- A robot sets paper cups down in a round pocket of a drink station's worktop. This part is what the cup stands on.
- Pocket: 50 mm across, 3 mm deep, flat acrylic floor.
- Cup: 42 mm base, about 0.12 kg when full.
- The pocket's rim must still hold the cup sideways.
- A cup may also drop about 160 mm into the pocket, empty.
- Wet with juice, wiped daily; must not lift or slide.
- 120 a year.

A cup on hard, wet acrylic slides and clatters, so the seat is soft: a plain disc of black EPDM, which withstands water and cleaning. It is laser cut from sheet, so a new size needs no punch.

The disc is 1 mm thick. In the 3 mm pocket that leaves a 2 mm rim above it, which stops a nudged cup. A disc as thick as the pocket is deep would leave no rim at all.

At 49.5 mm across it has 0.25 mm of room all round. It drops in without buckling and covers the floor, so there is hardly a gap for syrup. It is glued down over its whole face, and wiping can't lift it. There are no holes or ribs to clean.

CAD program (build123d, mm):

```python
"""Cup seat."""

from build123d import *

CUP_BASE = 42
UP = (Align.CENTER, Align.CENTER, Align.MIN)


def point(axis, p, t):
    """The point that lies at t along an axis, and at p on the two other axes, taken in the order x, y, z."""
    return {"X": (t, p[0], p[1]), "Y": (p[0], t, p[1]), "Z": (p[0], p[1], t)}[axis]


def seat(axis, p, t, sign=1):
    """A place at that point whose z runs along the axis, or against it."""
    turn = {"X": (0, 90 * sign, 0), "Y": (-90 * sign, 0, 0), "Z": (0 if sign > 0 else 180, 0, 0)}[axis]
    return Location(point(axis, p, t), turn)


def rods(axis, points, across, start, end, mode=Mode.ADD):
    with Locations(*[seat(axis, p, min(start, end)) for p in points]):
        Cylinder(across / 2, abs(end - start), align=UP, mode=mode)


with BuildPart() as mat:
    rods("Z", [(0, 0)], CUP_BASE + 7.5, 0, 1)

result = mat.part
```
